- Holds a ball screw's fixed bearings and its servo motor at one end of a linear stage. 120 a year.
- Datum: the stage channel's floor, on its middle line, at the housing's inner end; x runs toward the motor. Screw axis: 32 mm up.
- Channel: 82 mm between milled edges, ending at x = 63. Floor holes for M5 at x = 10 and 54, 16 mm to each side.
- Cover: underside 50 mm up, M4 screws at x = 15, 19 mm to each side.
- Bearings: a pair, 26 mm outside, from x = 2 to 18. Their cap enters 2 mm and has four M3 screws on 35 x 22 mm.
- Bearings' lock nut: 16 mm across flats, x = 23 to 31. Its set screw at x = 27 is tightened from above.
- Coupling: 32 mm diameter, x = 35 to 75. Clamp screws at x = 41.5 and 68.5, 11.5 mm to the right as seen toward the motor, are tightened from above.
- Motor: face at x = 92, pilot 50 mm, four M5 on a 70 mm circle.
- Thrust: 1,070 N peak. Bearings and motor must share one axis.

Bearing seat and motor pilot must line up, so both are bored in one block, each H7 and within 0.03 mm of the faces that the block stands on. It is milled from 6061 and anodised.

Inside the channel the block is 81.9 mm wide, which leaves 0.1 mm between the milled edges, and 50 mm high to carry the cover. Past the channel's end it becomes 64 mm wide and 64 mm high, to back the motor's flange.

The bearings sit in a 26 mm bore, 18 mm deep, against a shoulder that narrows to 22 mm. Peak thrust there is 1,070 N / 151 mm² = 7 MPa.

The coupling turns in a 35 mm bore with 1.5 mm all round. A window of 34 x 38 mm in the top reaches the lock nut and the coupling's first clamp screw. The second lies under the motor end, so it gets only an 8 mm key hole, which keeps that end stiff.

The part in CadQuery (millimetres):

```python
"""X drive housing. z = 0 is the channel's underside, 11 mm below its floor."""

import math
import cadquery as cq

COUNTERBORE = {3: 6, 4: 8, 5: 10, 6: 11, 8: 15}
PITCH = {3: 0.5, 4: 0.7, 5: 0.8, 6: 1, 8: 1.25, 10: 1.5, 16: 2}
TAP_DRILL = {3: 2.5, 4: 3.3, 5: 4.2, 6: 5, 8: 6.8}
THREAD_DEPTH, RUN_OUT = {3: 7.5, 4: 10.5, 5: 10}, 3  # of blind threads; their holes go on for three pitches
LEAD_IN = 0.5  # chamfer at the mouth of a seat
STAGE_FLOOR, STAGE_WALL, STAGE_H, COVER_T = 11, 5, 64, 3
COVER_Z = STAGE_H - COVER_T
REGISTER_W = 1
REGISTER_PLAY = 0.1
SCREW_Z = 43
SHOULDER_X = -3
JOURNAL_L = 36
DRIVE_END_L = 15
FIXED_D = 26
FIXED_W = 8
COLLAR_L = 5
FIXED_X = SHOULDER_X + COLLAR_L
FIXED_SEAT, SHOULDER_D = FIXED_X + 2 * FIXED_W, 22
ROOM_X, WINDOW_X, WINDOW_L, WINDOW_R, PILOT_DEPTH = FIXED_SEAT + 4, 41, 34, 6.5, 4  # coupling room and motor seat
CAP_HOLES = (35, 22)
HOUSING_SCREWS = (10, 54)
BLOCK_SCREW_Y = 16
COVER_SCREW_X = 15
COVER_SCREW_Y = 19

width, body_end, motor_x = 94, 63, 92
motor_bolts, motor_screw, motor_pilot = 70, 5, 50
mount_w, mount_h = 64, 75  # the drive housing's outer end: width, and z of its top
coupling_d, coupling_l, coupling_hub, coupling_screw = 32, 40, 13, 4  # diameter, length, hub, clamp screw

block_w = 2 * (width / 2 - STAGE_WALL - REGISTER_W) - REGISTER_PLAY
room = coupling_d + 3  # the bore in which the coupling turns
coupling_x = SHOULDER_X + JOURNAL_L + DRIVE_END_L - coupling_hub

# Mouth and diameter of the way to the clamp screw of the motor's hub.
key_mouth = (coupling_x + coupling_l - coupling_hub / 2, -(coupling_d / 2 - 4.5), mount_h)
key_d = COUNTERBORE[coupling_screw]

# The sides of four holes at 45 degrees on a bolt circle.
motor_square = motor_bolts * math.cos(math.radians(45))


def grid(w, h, x=0, y=0):
    """The four corners of a rectangular pattern."""
    return [(x + a * w / 2, y + b * h / 2) for a in (1, -1) for b in (1, -1)]


def blind_threads(part, face, points, d):
    return (
        part.copyWorkplane(face)
        .pushPoints(points)
        .hole(d, THREAD_DEPTH[d])
        .pushPoints(points)
        .hole(TAP_DRILL[d], THREAD_DEPTH[d] + RUN_OUT * PITCH[d])
    )


cap_face = cq.Workplane(cq.Plane(origin=(0, 0, SCREW_Z), xDir=(0, 1, 0), normal=(-1, 0, 0)))
motor_face = cq.Workplane("YZ", origin=(motor_x, 0, SCREW_Z))
floor_face = cq.Workplane(cq.Plane(origin=(0, 0, STAGE_FLOOR), xDir=(1, 0, 0), normal=(0, 0, -1)))
cover_face = cq.Workplane("XY", origin=(0, 0, COVER_Z))

body = cq.Workplane("XY", origin=(0, 0, STAGE_FLOOR)).box(
    body_end, block_w, COVER_Z - STAGE_FLOOR, centered=(False, True, False)
)
mount = cq.Workplane("XY", origin=(body_end, 0, STAGE_FLOOR)).box(
    motor_x - body_end, mount_w, mount_h - STAGE_FLOOR, centered=(False, True, False)
)

# Bearing seat, shoulder, coupling room and motor seat, each seat with its lead-in
bore = (
    cq.Workplane("XZ", origin=(0, 0, SCREW_Z))
    .polyline([
        (0, 0),
        (0, FIXED_D / 2 + LEAD_IN),
        (LEAD_IN, FIXED_D / 2),
        (FIXED_SEAT, FIXED_D / 2),
        (FIXED_SEAT, SHOULDER_D / 2),
        (ROOM_X, SHOULDER_D / 2),
        (ROOM_X, room / 2),
        (motor_x - PILOT_DEPTH, room / 2),
        (motor_x - PILOT_DEPTH, motor_pilot / 2),
        (motor_x - LEAD_IN, motor_pilot / 2),
        (motor_x, motor_pilot / 2 + LEAD_IN),
        (motor_x, 0),
    ])
    .close()
    .revolve(360, (0, 0), (1, 0))
)

window = (
    cq.Workplane("XY", origin=(WINDOW_X, 0, SCREW_Z))
    .box(WINDOW_L, room + 3, COVER_Z - SCREW_Z, centered=(True, True, False))
    .edges("|Z")
    .fillet(WINDOW_R)
)

key_way = cq.Workplane("XY", origin=key_mouth).circle(key_d / 2).extrude(SCREW_Z - mount_h)

housing = body.union(mount).cut(bore).cut(window).cut(key_way)
housing = blind_threads(housing, cap_face, grid(*CAP_HOLES), 3)
housing = blind_threads(housing, motor_face, grid(motor_square, motor_square), motor_screw)
housing = blind_threads(
    housing, floor_face, [(x, s * BLOCK_SCREW_Y) for x in HOUSING_SCREWS for s in (1, -1)], 5
)
housing = blind_threads(housing, cover_face, [(COVER_SCREW_X, s * COVER_SCREW_Y) for s in (1, -1)], 4)

result = housing
```
